Two of these go into each bench, 600 a year, one in each side frame, where it ties the front and rear legs, 55 mm square and 450 mm apart, under a 9 mm upright panel that stands on the legs' centre line. Measured from the middle of the gap, on the line between the leg centres, each leg brings two 8 x 40 mm dowels at 16 mm to either side, the panel's lower edge lies 5 mm above the dowels, and a drawer slide lies against the front leg's inner face, with 3.9 x 16 mm screws through its 1.2 mm wall at 48 mm to the front and rear, level with the dowels. An open tray on that slide can pull the piece upward with about 150 N, and knees pass below, so nothing may hang more than 20 mm under the dowels.

The slide runs across the front leg and this rail, so their inner faces must be flush. That makes the rail 55 mm wide, like the legs. Lying flat, it needs only 30 mm of height and stays 15 mm below the dowel line.

Taken as a bar resting on its ends, it sees 150 x 450 / 4 = 16,900 N·mm. Leaving out the grooved strip, 45.8 x 30² / 6 = 6,870 mm³ remain, so the stress is about 2.5 MPa. Beech carries that easily, and it holds the slide's screws.

The rail is sawn from 55 x 30 mm stock, grooved on the router, drilled in a jig and varnished. The groove is 9.2 mm wide and 10 mm deep, with 0.2 mm for glue. Two 2.8 mm pilots take the slide's screws. The long edges are rounded 2 mm.

CAD program (FreeCAD, mm):

```python
"""Middle rail, drawn upside down: the panel's groove, on top in the bench, faces -Z here."""

import FreeCAD as App
import Part
from FreeCAD import Vector

RAIL_L = 450
RAIL_W, RAIL_T, EDGE_R = 55, 30, 2
PANEL_T, PANEL_GROOVE = 9, 10
FIT = 0.2
DOWEL_D = 8
DOWEL_DEPTH = 21
DOWEL_PAIR = (-16, 16)
SLIDE_SCREW = (3.9, 16)
PILOT = {2.2: 1.6, 3: 2.1, 3.5: 2.5, 3.9: 2.8, 4: 2.8, 4.5: 3.2}
SLIDE_WALL = 1.2
RAIL_SCREWS = (-48, 48)


def pilot_holes(body, points, direction, screw, through):
    """Pilots for wood screws that have passed through so much already."""
    d, length = screw
    return body.cut(
        [
            Part.makeCylinder(PILOT[d] / 2, length - through + 1, point, direction)
            for point in points
        ]
    )


def rail(length):
    """A rail lying flat along x, with two dowel holes in each end."""
    bar = Part.makeBox(
        length, RAIL_W, RAIL_T, Vector(-length / 2, -RAIL_W / 2, -RAIL_T / 2)
    )
    bar = bar.makeFillet(EDGE_R, [e for e in bar.Edges if e.BoundBox.XLength > length / 2])
    dowels = [
        Part.makeCylinder(
            DOWEL_D / 2, DOWEL_DEPTH, Vector(end * length / 2, y, 0), Vector(-end, 0, 0)
        )
        for end in (-1, 1)
        for y in DOWEL_PAIR
    ]
    return bar.cut(dowels)


def panel_rail():
    width = PANEL_T + FIT
    groove = Part.makeBox(
        RAIL_L,
        width,
        2 * PANEL_GROOVE,
        Vector(-RAIL_L / 2, -width / 2, -RAIL_T / 2 - PANEL_GROOVE),
    )
    return rail(RAIL_L).cut(groove)


result = pilot_holes(
    panel_rail(),
    [Vector(x, -RAIL_W / 2, 0) for x in RAIL_SCREWS],
    Vector(0, 1, 0),
    SLIDE_SCREW,
    SLIDE_WALL,
)
Part.show(result)
```
